A soft lithium pack, 30 x 98 x 12 mm, lies across a small robot's chest, among sheet edges and screws. Teams change it between bouts by hand, through the open right side.

Datum: the underside of the neck servo. Fore and aft sizes are from the pack's centreline.
- The servo takes two 2 mm screws, 0.7 mm ahead and 8 mm to each side. A 5 mm boss stands 3.2 mm down, 10.7 mm ahead. The servo is 21 mm wide.
- From 19 mm to each side, the shoulder servos lie over the pack, their undersides 9.5 mm above the datum.
- The pack rests on a smooth liner 17.2 mm below. The metal floor is at 20.2 mm.
- Screw heads on that floor rise to 18.5 mm, within 6.5 mm of the middle, along the pack's rear edge.
- Sheet flanges at the chest's sides leave room from 18.4 mm behind to 19.8 mm ahead. The chest is 101.4 mm wide.
- Screw points come in through the floor's upturned tabs, 15.2 mm down and 25 and 34 mm to each side. They reach to 17.2 mm behind and 18.6 mm ahead.
- The pack must stay put in falls.
- Its mated plugs, 20 x 5 x 10 mm with finger grooves, need a place where they hold and come out by hand.
- 1,000 a year.

A soft pack must touch nothing sharp, so I put a smooth moulded channel over it, with a 1.2 mm roof and 1.5 mm walls. ABS is tough and springy enough for the snaps. Two bosses hang it from the servo, and the screw heads sit in wells 2 mm above the roof's inside, out of the pack's reach.

The left end is closed and the right open. There a leaf of the front wall, 17 mm long, ends in a square barb that laps the pack by 2.2 mm. It has to bend about 2.3 mm, a strain of 1.5 x 1.5 x 2.3 / 17² = 1.8 %, which needs a cycle test. Pressed right up to the sheet flange it bends 2.9 mm, up to 2.3 % by the same sum, so the test must go that far. The barb drags along the soft pack's side as it slides in, and sharp inner corners would score it: both are rounded to 0.4 mm, which leaves 1.8 mm of the lap square. The leaf stands 15.5 mm high, 0.7 mm over the pack's top, because a lower one would drag its upper edge along the pack too. With the leaf pressed aside, a finger in the 20 mm notch at the closed end pushes the pack out.

A notch 16 mm wide in the rear wall clears the floor's screws. On the roof, near the open side, two 1 mm jaws snap into the plugs' finger grooves. The shoulder servo, 3.2 mm above the plugs, keeps them from lifting out.

CAD program (FreeCAD, mm):

```python
"""Battery holder. A smooth roof and walls round the soft pack, between it and all sheet edges and bosses. It hangs on the neck servo's back, and its ends lie between the frames' flanges.
The pack snaps in past the catch. With the catch's nib pressed forward, against the frame's flange, a finger in the notch on the left pushes the pack out on the right.
z = 0 is the holder's underside, 20 mm below the neck servo's; x points ahead from the pack's centreline, and y to the left.
CHEST_FLOOR, CHEST_LOW, BATTERY_LOW and HOLDER_LOW are heights from the shoulder axis, 20 mm above the neck servo's underside."""

from math import copysign, cos, radians, sin, tan
import FreeCAD as App
import Part
from FreeCAD import Vector

SERVO_SIDE = 10.5
SERVO_FACE = 15.25
MOUNT_MID = -10
MOUNT_Y = 8
CLEAR = 2.2
HEAD_ROOM = 4.2
SHEET = 1.2
DRAFT, FINE_DRAFT = 1, 0.5
THIN_WALL = 1.5
SHOULDER_X = 24
SERVO_GAP = 8.5  # between the neck servo and a shoulder servo
CHEST_SIDE = SERVO_SIDE + SERVO_GAP + 2 * SERVO_FACE
FLOOR_SHEET = 2
CHEST_FLOOR = -42.2
CHEST_LOW = CHEST_FLOOR + FLOOR_SHEET  # the metal floor's upper face
BATTERY = (30, 98, 12)
BATTERY_X = 13.3
BATTERY_PLAY = 0.3
PAD = 2
LINER = 1
XT30 = (20, 5, 10)
XT30_AT, XT30_SLANT = (2, -41), 45  # on the holder's roof, aslant behind the chest's open side
XT30_GROOVE_X = 5
XT30_GROOVE_R = 2
JAW, JAW_BARB, JAW_LEAN = (6, 1, 9), 0.3, 2  # two jaws snap into the plugs' finger grooves; 5 N draw the pair out, and it is unplugged in the open
HOLDER_ROOF, HOLDER_BOSS, HOLDER_SEAT = 1.2, 7, 1.2  # its screws' heads lie 2 deep in their wells, out of the pack's reach
FINGER_NOTCH, SCREW_NOTCH = (20, 24), (16, 2.2)  # in the holder's closed end and rear wall
CATCH_L = 17
CATCH_H = 15.5  # over the pack's top, so that the upper edge stays off the pack
CATCH_BARB = 2.6
CATCH_ROUND = 0.4  # on the barb's inner corners, which drag along the soft pack
CATCH_RAMP = (0.8, 4)
CATCH_NIB = 2
CREASE = 0.001  # radius at the foot of the catch's inward corners, which widen upward with the draft


def outline(corners, inset=0, z=0):
    """A wire at height z through corners (x, y) or (x, y, radius), counterclockwise, drawn in by inset."""
    points = [Vector(c[0], c[1], z) for c in corners]
    spans = []
    for i, c in enumerate(corners):
        back = (points[i] - points[i - 1]).normalize()
        ahead = (points[(i + 1) % len(points)] - points[i]).normalize()
        inward = Vector(0, 0, 1).cross(back + ahead)
        corner = points[i] + inward * (inset / (1 + back.dot(ahead)))
        if len(c) > 2:
            r = c[2] - copysign(inset, back.cross(ahead).z)
            half = back.getAngle(ahead) / 2
            middle = corner + (ahead - back).normalize() * (r / cos(half) - r)
            spans.append((corner - back * (r * tan(half)), middle, corner + ahead * (r * tan(half))))
        else:
            spans.append((corner,))
    edges = []
    for i, span in enumerate(spans):
        edges.append(Part.LineSegment(spans[i - 1][-1], span[0]).toShape())
        if len(span) > 1:
            edges.append(Part.Arc(*span).toShape())
    return Part.Wire(edges)


def mounts(*xs):
    return [(x, way * MOUNT_Y) for x in xs for way in (1, -1)]


def pegs(places, d, start, end, draft=FINE_DRAFT):
    """Round bosses or cored holes along z, d across at start and wider toward end."""
    grow = abs(end - start) * sin(radians(draft))
    (low, r_low), (high, r_high) = sorted([(start, d / 2), (end, d / 2 + grow)])
    return [Part.makeCone(r_low, r_high, high - low, Vector(x, y, low)) for x, y in places]


def block(centre, size, start, end, draft=FINE_DRAFT):
    """A rib, pocket or notch along z, of that size at start and wider toward end."""
    grow = abs(end - start) * sin(radians(draft))
    x, y = size[0] / 2, size[1] / 2
    (low, x1, y1), (high, x2, y2) = sorted([(start, x, y), (end, x + grow, y + grow)])
    # a wedge narrows along y, so it is turned up to z
    piece = Part.makeWedge(-x1, 0, -y1, -y2, -x2, x1, high - low, y1, y2, x2)
    return piece.rotated(Vector(0, 0, 0), Vector(1, 0, 0), 90).translated(Vector(*centre, low))


BATTERY_LOW = CHEST_FLOOR + FLOOR_SHEET + PAD + LINER
HOLDER_LOW, HOLDER_HALF = CHEST_LOW + 0.2, CHEST_SIDE + SHEET
HOLDER_IN = BATTERY_LOW + BATTERY[2] + BATTERY_PLAY - HOLDER_LOW
HOLDER_TOP = SERVO_SIDE - 2 * SERVO_FACE - HOLDER_LOW
HOLDER_SCREWS = mounts(SHOULDER_X + MOUNT_MID - BATTERY_X)
HOLDER_H = HOLDER_IN + HOLDER_ROOF
HOLDER_END = HOLDER_HALF - THIN_WALL - 0.2  # the inside of its closed end
BATTERY_Y = HOLDER_END - BATTERY_PLAY - BATTERY[1] / 2
CATCH_X, CATCH_Y = BATTERY[0] / 2 + BATTERY_PLAY + 0.1, BATTERY_Y - BATTERY[1] / 2 - BATTERY_PLAY
CATCH_ROOT, CATCH_END = CATCH_Y + CATCH_L, CATCH_Y - sum(CATCH_RAMP) - CATCH_NIB
XT30_SEAT = App.Placement(Vector(*XT30_AT, HOLDER_H), App.Rotation(Vector(0, 0, 1), XT30_SLANT)).toMatrix()


def jaw_gap():
    """Between the jaws and down through the roof; a round barb runs down each side."""
    low, r = -HOLDER_ROOF - 1, XT30_GROOVE_R - 0.2
    barbs = [(XT30_GROOVE_X, way * (XT30[1] / 2 + r - JAW_BARB)) for way in (1, -1)]
    gap = block((XT30_GROOVE_X, 0), (JAW[0] + 1, XT30[1]), JAW[2], low, JAW_LEAN)
    return gap.cut(pegs(barbs, 2 * r, JAW[2], low, -JAW_LEAN))


def holder_rooms():
    """The pack's channel, open on the right, the notches for a finger and the floor's screw heads, and the gap between the jaws."""
    wide = BATTERY[0] + 2 * BATTERY_PLAY
    return [block((0, HOLDER_END - HOLDER_HALF), (wide - 0.1, 2 * HOLDER_HALF), HOLDER_IN, -1),
            block((0, HOLDER_HALF), (FINGER_NOTCH[0], 2 * FINGER_NOTCH[1]), HOLDER_H + 1, -1),
            block((-wide / 2, 0), (4 * THIN_WALL, SCREW_NOTCH[0]), SCREW_NOTCH[1], -1, 3 * DRAFT),
            jaw_gap().transformed(XT30_SEAT)]


def catch_room():
    """Frees the catch from the roof."""
    return block((CATCH_X + CATCH_BARB, CATCH_ROOT - CATCH_L), (4 * CATCH_BARB + 1, 2 * CATCH_L), 0, HOLDER_TOP, 3 * DRAFT)


barb, outside = CATCH_X - CATCH_BARB, CATCH_X + THIN_WALL - 0.02
holder = block((0, 0), (BATTERY[0] + 2 * (BATTERY_PLAY + THIN_WALL) - 0.1, 2 * HOLDER_HALF - 0.4), HOLDER_H, 0)
jaws = block((XT30_GROOVE_X, 0), (JAW[0], XT30[1] + 2 * JAW[1]), JAW[2], 0, JAW_LEAN)
holder = holder.fuse(jaws.transformed(XT30_SEAT)).removeSplitter()
for room in [*holder_rooms(), catch_room()]:
    holder = holder.cut(room)

corners = [(outside, CATCH_ROOT + 2), (CATCH_X, CATCH_ROOT + 2), (CATCH_X, CATCH_Y, CREASE),
           (barb, CATCH_Y, CATCH_ROUND), (barb, CATCH_Y - CATCH_RAMP[0], CATCH_ROUND),
           (CATCH_X, CATCH_END + CATCH_NIB, CREASE), (CATCH_X, CATCH_END), (outside, CATCH_END)]
catch = Part.makeLoft([outline(corners), outline(corners, CATCH_H * tan(radians(FINE_DRAFT)), CATCH_H)], True, True)
holder = holder.fuse(catch).removeSplitter()

holder = holder.fuse(pegs(HOLDER_SCREWS, HOLDER_BOSS, HOLDER_TOP, HOLDER_H)).removeSplitter()
holder = holder.cut(pegs(HOLDER_SCREWS, HEAD_ROOM, HOLDER_TOP - HOLDER_SEAT, 0))
holder = holder.cut([Part.makeCylinder(CLEAR / 2, HOLDER_TOP + 1, Vector(x, y, 0)) for x, y in HOLDER_SCREWS])

result = holder.removeSplitter()
Part.show(result)
```
